A pipe that carries film trim passes through both side plates of a slitter and is shifted by hand when the web's width changes. Each plate needs a sleeve to guide it. The two sleeves should be the same part.

- Plate: a bore of 100 mm, 25 mm deep from the face, then 90 mm right through.
- Pipe: 88.9 mm outside, sliding freely.
- At one plate, an air hose of 100 mm bore goes over the sleeve and is held by a 12 mm wide clip.
- At the other, the pipe must be held anywhere within 40 mm of travel. It has a groove for this, 6.5 mm wide and 0.8 mm deep, which passes a point 20 mm out from the plate's face.
- The sleeve must stay in its plate when the pipe is pushed or the hose pulled.
- Wanted: 80 a year.

One turned ring does both jobs. S235 tube is enough: the press fit squeezes the ring to about 190 N/mm², below its yield point of 235, and a hand's push adds little.

The first 25 mm are 100.09 mm across and pressed into the plate until they meet the shoulder at the 90 mm hole, so no flange or screws are needed. The other 45 mm stand out at 100 mm, which suits the hose and leaves length for its clip.

The bore is 89.5 mm: 0.6 mm of play lets the pipe slide and loses little air.

An M6 thread goes through the 5.25 mm wall 20 mm from the plate, in line with the pipe's groove. A set screw there clamps the pipe, and the groove's ends stop it. On the hose side the same hole stays empty and lies under the hose, so both sleeves can be alike.

CAD program (FreeCAD, mm):

```python
"""Trim sleeve."""

import FreeCAD as App
import Part
from FreeCAD import Vector

HARD_PRESS = 0.09  # interference of the press fit in the plate, on the diameter: s6
TRIM_D = 88.9
TRIM_SLEEVE, TRIM_SLEEVE_SEAT, TRIM_SLEEVE_SCREW = (100, 45), 25, 20  # pressed into each side plate: the left takes the duct, the right a set screw


def turned(profile):
    """A closed profile of (diameter, z), revolved about z."""
    points = [Vector(d / 2, 0, z) for d, z in profile]
    section = Part.Face(Part.makePolygon(points + points[:1]))
    return section.revolve(Vector(0, 0, 0), Vector(0, 0, 1), 360)


def stepped(start, *steps, inside=0, lead=1):
    """A shaft along z from start, by steps (diameter, up to z), with both ends chamfered."""
    profile, z = [], start
    for d, end in steps:
        profile, z = [*profile, (d, z), (d, end)], end
    first, last = steps[0][0], steps[-1][0]
    return turned([(inside, start), (first - 2 * lead, start), (first, start + lead), *profile[1:-1], (last, z - lead), (last - 2 * lead, z), (inside, z)])


def make_trim_sleeve():
    d, length = TRIM_SLEEVE
    sleeve = stepped(-TRIM_SLEEVE_SEAT, (d + HARD_PRESS, 0), (d, length), inside=TRIM_D + 0.6)
    screw_hole = Part.makeCylinder(6 / 2, d, Vector(0, 0, TRIM_SLEEVE_SCREW), Vector(1, 0, 0))
    return sleeve.cut(screw_hole)


result = make_trim_sleeve()
Part.show(result)
```
